- Backbone of a thermostat switch: it holds the pressure capsule behind the mechanism and ties it to the front plate. Datum: spindle axis, z 0 on the front plate's rear face.
- Front plate: 1.2 mm thick, 22 mm wide, with two 1.4 × 3.2 mm slots at x −12.6, y ±7, and an M3 clamp screw at (37.5, 0).
- An insulating block stands on the frame's front face, z −16, from x 12 to 41.
- Capsule: Ø19, on the axis. Its M5 stud has a 5 mm square neck, 1 mm long. The sensor arrives sealed, with tube and bulb attached behind the stud.
- Capsule thrust is 5 N; 9 µm of give reads as 1 K.
- An earth tab is riveted at x −13, y ±4, z −6, with 2 mm rivets.
- Dry, inside a box. Yearly need: 50,000.

Stiffness and earthing both point to steel: 1.2 mm DC01, stamped and folded in a progressive die, then zinc plated.

It is an L. The floor lies under block and capsule, and the end wall rises 2.5 mm clear of the capsule to the front plate. Two 3 mm tabs on the wall pass through the plate's slots and are staked. The other end takes the M3 screw in a 3.2 mm hole.

A sealed sensor can't be threaded through a closed hole, so the stud's seat is a 5.2 mm slot, open at one side. It grips the square neck while the nut is tightened.

The slot leaves 8.4 mm of width. Even if that ran the whole 24 mm between wall and block, 5 N would bend and twist it by only about 10 µm, or 1 K, and calibration takes most of that out.

The model, in CadQuery:

```python
"""Rear frame."""

import cadquery as cq

PLATE_T = 1.2
PLATE_W = 22
PLATE_X1 = 42
FRAME_Z, FRAME_X, TENON_Y, TENON_W = -16, -12, 7, 3
CLAMP_X = 37.5
EARTH_Z = -6
EARTH_RIVETS = (-4, 4)
SQUARE_W = 5

FRAME_HOLE, STUD_SLOT = (CLAMP_X, 0, 3.2), (SQUARE_W + 0.2, PLATE_W, 0.6)  # the slot is open to one side, for the finished sensor
STUD_SLOT_Y = (PLATE_W - STUD_SLOT[0]) / 2
RIVET_HOLE = 2.1

# Bent strip, centred on y, with an inner bend radius of PLATE_T
frame = (
    cq.Workplane("XZ")
    .moveTo(PLATE_X1, FRAME_Z - PLATE_T)
    .lineTo(FRAME_X + PLATE_T, FRAME_Z - PLATE_T)
    .tangentArcPoint((FRAME_X - PLATE_T, FRAME_Z + PLATE_T), relative=False)
    .lineTo(FRAME_X - PLATE_T, 0)
    .lineTo(FRAME_X, 0)
    .lineTo(FRAME_X, FRAME_Z + PLATE_T)
    .tangentArcPoint((FRAME_X + PLATE_T, FRAME_Z), relative=False)
    .lineTo(PLATE_X1, FRAME_Z)
    .close()
    .extrude(PLATE_W / 2, both=True)
    .edges("|Z")
    .edges(">X")
    .fillet(2)
)

# Tenons with their staked heads
tenons = (
    cq.Workplane("XY", origin=(FRAME_X - PLATE_T / 2, 0, 0))
    .pushPoints([(0, -TENON_Y), (0, TENON_Y)])
    .box(PLATE_T, TENON_W, PLATE_T, centered=(True, True, False))
)
heads = (
    cq.Workplane("XY", origin=(FRAME_X - PLATE_T / 2, 0, PLATE_T))
    .pushPoints([(0, -TENON_Y), (0, TENON_Y)])
    .box(PLATE_T, 1.5 * TENON_W, 0.8, centered=(True, True, False))
)
frame = frame.union(tenons).union(heads)

# Earth rivet holes
rivet_holes = (
    cq.Workplane("YZ", origin=(FRAME_X, 0, 0))
    .pushPoints([(y, EARTH_Z) for y in EARTH_RIVETS])
    .circle(RIVET_HOLE / 2)
    .extrude(-PLATE_T)
)

# Clamp hole and stud slot
clamp_hole = (
    cq.Workplane("XY", origin=(0, 0, FRAME_Z))
    .moveTo(*FRAME_HOLE[:2])
    .circle(FRAME_HOLE[2] / 2)
    .extrude(-PLATE_T)
)
stud_slot = (
    cq.Workplane("XY", origin=(0, STUD_SLOT_Y, FRAME_Z))
    .rect(*STUD_SLOT[:2])
    .extrude(-PLATE_T)
    .edges("|Z")
    .fillet(STUD_SLOT[2])
)

result = frame.cut(rivet_holes).cut(clamp_hole).cut(stud_slot)
```
